- Outdoor terminal of a 625 A transformer bushing: joins cable lugs to a copper stud and closes the top of an oil-filled bore.
- Datum: the flat ground porcelain seat, 46 mm across and sunk 9 mm. A notch 17 wide leads from it to the porcelain's rim at radius 39.5; its floor falls 8 degrees outward.
- Stud, on the axis: 19.05 mm, thread 3/4-16 from 2.5 to 26.5 above datum, then a flat point 16.5 across, ending at 32.5. It is soldered in.
- Gasket round the stud on the seat: 32 x 19.1 x 3 mm, to be squeezed 25 to 30% whatever the torque.
- Lugs: NEMA four-hole pattern, 14.3 holes on a 44.45 square, centred 97.5 above datum.
- The stud pulls down with 8.5 kN; its nut's 35 N m must not turn the terminal.
- Cables pull 1,000 N sideways at the pad's centre.
- 20,000 a year.

A wide, thin blade on a round boss would be mostly chips if milled from bar, and 20,000 a year pays for dies. So it is hot forged in brass CW617N, parted in the blade's middle plane with 3 degrees of draft. Contact and sealing faces are milled afterwards.

The blade is 9.5 mm thick. Above the boss, 59.5 N m on a section 60 mm wide gives about 65 MPa.

The collar is 45 across and holds a pocket 38 x 2.2 mm. Its rim lands on the porcelain, so the 3 mm gasket is squeezed by 27% at any torque that seats the rim, and the rim carries the cables' moment. The gasket fills 83% of the pocket and cannot hold the rim off.

The tapped hole is blind, so oil in the thread stays inside. Its mouth is opened to 20.5 for the thread's run-out and spare solder. The key, 12.5 wide, bears on the notch's side and takes the 35 N m.

The part in CadQuery (millimetres):

```python
"""Spade."""

import cadquery as cq

STUD_D = 19.05
BLADE_W, BLADE_T, BLADE_R, BLADE_ROOT_W = 89, 9.5, 16, 36
SPADE_H, SHOULDER_H = 135.5, 60
PAD_HOLE_D, PAD_PITCH, PAD_H = 14.3, 44.45, 97.5  # NEMA four-hole pad
BOSS_D, DOME_H = 38, 19
COLLAR_D, COLLAR_H, COLLAR_RISE, COLLAR_R = 45, 4, 0.5, 1.5
KEY_W, KEY_REACH, KEY_TOP, KEY_R = 12.5, 36.5, 8.5, 1.5
KEY_BOTTOM = 1.8
POCKET_D, POCKET_DEPTH = 38, 2.2  # the collar's rim lands on the porcelain at 27 % squeeze and 83 % fill
TAP_DRILL_D, STUD_IN, TAP_DEPTH = 17.5, 32.5, 30
WELL_D, WELL_DEPTH = 20.5, 4.5  # takes the thread's run-out and spare solder
DRAFT = 3  # forging draft on the rims of blade and key


def spade_body(stock=0):
    """The spade without holes; as forged it has milling stock on both faces of the blade."""
    # Key
    key = (
        cq.Workplane("XZ")
        .moveTo(0, KEY_BOTTOM)
        .rect(KEY_REACH, KEY_TOP - KEY_BOTTOM, centered=False)
        .extrude(KEY_W / 2, taper=DRAFT)
        .edges("not >Y")
        .fillet(KEY_R)
    )
    # Blade
    blade = (
        cq.Workplane("XZ")
        .moveTo(-BLADE_ROOT_W / 2, DOME_H)
        .lineTo(BLADE_ROOT_W / 2, DOME_H)
        .lineTo(BLADE_W / 2, SHOULDER_H)
        .lineTo(BLADE_W / 2, SPADE_H - BLADE_R)
        .tangentArcPoint((BLADE_W / 2 - BLADE_R, SPADE_H), relative=False)
        .lineTo(-BLADE_W / 2 + BLADE_R, SPADE_H)
        .tangentArcPoint((-BLADE_W / 2, SPADE_H - BLADE_R), relative=False)
        .lineTo(-BLADE_W / 2, SHOULDER_H)
        .close()
        .extrude(BLADE_T / 2 + stock, taper=DRAFT)
    )
    if stock:
        blade = blade.faces("<Y").edges().fillet(stock)
    # Collar and domed boss
    boss = (
        cq.Workplane("XZ")
        .lineTo(COLLAR_D / 2, 0)
        .lineTo(COLLAR_D / 2, COLLAR_H)
        .lineTo(BOSS_D / 2, COLLAR_H + COLLAR_RISE)
        .lineTo(BOSS_D / 2, DOME_H)
        .threePointArc((BOSS_D / 2 * 0.5**0.5, DOME_H + BOSS_D / 2 * 0.5**0.5), (0, DOME_H + BOSS_D / 2))
        .close()
        .revolve(360, (0, 0, 0), (0, 1, 0))
        .edges("%CIRCLE")
        .filter(lambda e: COLLAR_R < e.Center().z < KEY_TOP)
        .fillet(COLLAR_R)
    )
    return key.union(blade).mirror("XZ", union=True).union(boss)


body = spade_body()
pad_holes = (
    cq.Workplane("XZ", origin=(0, 0, PAD_H))
    .rarray(PAD_PITCH, PAD_PITCH, 2, 2)
    .circle(PAD_HOLE_D / 2)
    .extrude(BLADE_T, both=True)
)
spade = body.cut(pad_holes)
# Gasket pocket and blind tapped hole: no oil passes along the thread
for diameter, depth in ((POCKET_D, POCKET_DEPTH), (WELL_D, WELL_DEPTH), (STUD_D, TAP_DEPTH),
                        (TAP_DRILL_D, STUD_IN)):
    spade = spade.cut(cq.Workplane("XY").circle(diameter / 2).extrude(depth))

result = spade
```
